Two oil-filled motor tubes lie end to end across a seabed crawler, and this piece joins and seals them; eight are needed a year. The tubes are 60 mm outside, and their ends are 50.4 mm apart. Each has a 56 mm seat, 13 mm deep, with a lead-in for an O-ring. From the coupling's middle, the back of a 36 mm motor unit comes as near as 30 mm on each side and its plug as near as 24 mm; a looped lead must fit between them. One M12 × 1.5 cable socket with a 16 mm hexagon and one M5 hose nipple enter from the side. An M4 bleed screw with a 7 mm seal sits on top and must let out most of the air in both tubes. The oil stands 0.3 bar over the sea outside.

Both tube seats are round about one axis, so I turn this from 6061: a 60 mm body, 50 mm long, with a 12 mm spigot at each end. The spigots are 55.92 mm across for a slip fit, each with a groove 2.8 mm wide for a 2 mm O-ring.

The bore is 40 mm and opens to 48 mm for the last 15 mm at each end, where the motors and their looped leads need room. That leaves 2.45 mm of wall under the O-ring grooves, enough at 0.3 bar. Socket and nipple need a plane seat, so one side has a flat 44 mm long, 27 mm from the axis, with their holes 16 mm apart. The bleed screw has its own small flat on top. A groove 6 mm wide along the top of the bore leads air from both tubes to it; without it, air would stay in the wider mouths. A little still stays along the tops of the tubes, which lie higher than the 48 mm mouths.

The model, in CadQuery:

```python
"""Tube coupling. The origin is on the axis, at the end of one spigot; z runs along the axis, and the coupling's middle is at z = 37.
Its x points up, to the bleed screw; socket and hose nipple stand on the flat at its side."""

import cadquery as cq

EDGE = 0.5  # lead-in chamfer of turned pieces
PLAY = 0.04  # slip fit, taken off the shaft
RING_DEPTH = 1.55
RING_GROOVE = 2.8
DRIVE_D = 60
DRIVE_SEAT = 56
SPIGOT_L = 12
COUPLING_L, COUPLING_BORE, COUPLING_MOUTH, COUPLING_FLAT, COUPLING_FLAT_L, COUPLING_OIL = 50, 40, (48, 15), 27, 44, -16
AIR_GROOVE, BLEED_FLAT, BLEED_FLAT_L = (6, 23.8), 29, 16  # along the top of the coupling's bore, to its bleed screw: width and reach

SPIGOT_D, SPIGOT_GROOVE_D, SPIGOT_LAND = DRIVE_SEAT - 2 * PLAY, DRIVE_SEAT - 2 * RING_DEPTH, 4
COUPLING_END = COUPLING_L + 2 * SPIGOT_L

middle = COUPLING_END / 2

# Turned body, with a chamfer on each edge that stands out
coupling = (
    cq.Workplane("XY")
    .circle(SPIGOT_D / 2)
    .extrude(COUPLING_END)
    .union(cq.Workplane("XY", origin=(0, 0, SPIGOT_L)).circle(DRIVE_D / 2).extrude(COUPLING_L))
    .faces(">Z").workplane().hole(COUPLING_BORE)
    .faces(">Z").workplane().hole(*COUPLING_MOUTH)
    .faces("<Z").workplane().hole(*COUPLING_MOUTH)
)
coupling = coupling.edges("%CIRCLE").edges(cq.selectors.RadiusNthSelector(-1)).chamfer(EDGE)
coupling = coupling.edges("%CIRCLE").edges(cq.selectors.RadiusNthSelector(0)).chamfer(EDGE)
coupling = coupling.edges("<Z or >Z").chamfer(EDGE)

# O-ring grooves
for z in (SPIGOT_LAND, COUPLING_END - SPIGOT_LAND - RING_GROOVE):
    coupling = coupling.cut(
        cq.Workplane("XY", origin=(0, 0, z)).circle(DRIVE_D / 2).circle(SPIGOT_GROOVE_D / 2).extrude(RING_GROOVE)
    )

# The air groove: along the whole bore, toward +x; reach is measured from the axis.
width, reach = AIR_GROOVE
coupling = coupling.cut(cq.Workplane("XY").box(reach, width, 1000, centered=(False, True, True)))

# Side flat, with the holes for socket and hose nipple
side = cq.Workplane("XZ", origin=(0, COUPLING_FLAT, middle))
coupling = coupling.cut(
    cq.Workplane("XY", origin=(0, COUPLING_FLAT, middle))
    .box(DRIVE_D, DRIVE_D, COUPLING_FLAT_L, centered=(True, False, True))
)
for z, thread in ((0, 12), (COUPLING_OIL, 5)):
    coupling = coupling.cut(side.center(0, z).circle(thread / 2).extrude(COUPLING_FLAT))

# Top flat, with the hole for the bleed screw
coupling = coupling.cut(
    cq.Workplane("XY", origin=(BLEED_FLAT, 0, middle))
    .box(DRIVE_D, DRIVE_D, BLEED_FLAT_L, centered=(False, True, True))
)
coupling = coupling.cut(
    cq.Workplane("YZ", origin=(BLEED_FLAT, 0, middle)).circle(4 / 2).extrude(-BLEED_FLAT)
)

result = coupling
```
